This part closes the water end of a piston tank, with which an underwater vehicle changes its weight. Places count from the tank's axis.

Neighbours:
- tank tube, 60 mm bore and 65 mm outside, pressed endwise against the part
- four M4 tie rods at 26 mm to each side, up and down, which hold the tank together
- a G1/8 hose elbow on the port side, level with the axis; it stands 20.4 mm out from its face
- the room is a round capsule of 132 mm bore, whose axis lies 26 mm above the tank's; a collar of 131 mm bore at its end slides over the part; a deck lies 36 mm above the tank's axis
- the piston stops 0.5 mm from the part

Sea water flows in and out at up to 5 bar, which pushes with 1,410 N. Two a year, with no corrosion.

Sea water stands in this part for years, so it is acetal, which can't corrode and takes the hose's thread directly. At 5 bar each tie rod pulls with 350 N, which a block 16 mm thick spreads easily.

A spigot, 59.8 mm across and 10 mm long, centres the tube and seals it by an O-ring in a 4.7 mm groove. Its rim is chamfered by 1 mm to enter. The spigot is turned first; the block's outline is then milled with the spigot held in soft jaws.

The block is 68 mm wide, which leaves room for the elbow beside it. It fills the height under the deck, and its bottom follows the capsule. The rods pass 4.5 mm holes.

The water enters from the side through the G1/8 thread and turns into a 5 mm hole, 22 mm off the axis. That hole comes out in the spigot's face and leaves 2.7 mm of wall to the groove.

CAD program (CadQuery, mm):

```python
"""Tank head. z runs along the tank's axis from the block's outer face, x points to starboard and y up; DECK_Z and TANK_Z are heights over the capsule's axis."""

import cadquery as cq

GROOVE_W = 4.7
GROOVE_DEPTH = 2.8
PIPE_THREAD, PIPE_PITCH, PIPE_L = 9.73, 0.907, 6  # G1/8 push-in fittings; in plastic they are tightened to 1.5 N m
DECK_Z = 10
BULKHEAD_R = 64.75
TANK_Z = -26
TANK_BORE = 60
HEAD_T = 16
HEAD_W = 68
HEAD_SPIGOT = 10
HEAD_GROOVE = 2.5
HEAD_PORT_Y, HEAD_PORT_D, HEAD_PORT_DEPTH = -22, 5, 14.5
TANK_RODS = [(y, z) for y in (-26, 26) for z in (-26, 26)]
CLEAR = {2.5: 2.7, 3: 3.4, 4: 4.5, 6: 6.6}


def groove(root, z, width):
    """An outside groove from z."""
    return cq.Workplane("XY", origin=(0, 0, z)).circle(root / 2 + 10).circle(root / 2).extrude(width)


def bulkhead(thickness, axis_z=0, width=2 * BULKHEAD_R, r=BULKHEAD_R):
    """The capsule's section under the deck, about an axis so far above the capsule's."""
    under_deck = (
        cq.Workplane("XY")
        .center(0, DECK_Z - axis_z - BULKHEAD_R)
        .rect(width, 2 * BULKHEAD_R)
        .extrude(thickness)
    )
    return (
        cq.Workplane("XY")
        .center(0, -axis_z)
        .circle(r)
        .extrude(thickness)
        .intersect(under_deck)
        .edges("|Z")
        .fillet(2)
    )


top, spigot = HEAD_T + HEAD_SPIGOT, TANK_BORE - 0.2
side = cq.Workplane("YZ", origin=(-HEAD_W / 2, 0, HEAD_T / 2))

plug = (
    cq.Workplane("XY", origin=(0, 0, HEAD_T))
    .circle(spigot / 2)
    .extrude(HEAD_SPIGOT)
    .faces(">Z")
    .edges()
    .chamfer(1)
    .cut(groove(TANK_BORE - 2 * GROOVE_DEPTH, HEAD_T + HEAD_GROOVE, GROOVE_W))
)

rod_holes = cq.Workplane("XY").pushPoints(TANK_RODS).circle(CLEAR[4] / 2).extrude(HEAD_T)
thread = side.circle(PIPE_THREAD / 2).extrude(PIPE_L + 2)
drilling = side.circle(round(PIPE_THREAD - PIPE_PITCH, 1) / 2).extrude(HEAD_PORT_DEPTH)
port = (
    cq.Workplane("XY", origin=(HEAD_PORT_Y, 0, HEAD_T / 2))
    .circle(HEAD_PORT_D / 2)
    .extrude(top - HEAD_T / 2)
)

head = (
    bulkhead(HEAD_T, TANK_Z, HEAD_W)
    .union(plug)
    .cut(rod_holes)
    .cut(thread)
    .cut(drilling)
    .cut(port)
)

result = head
```
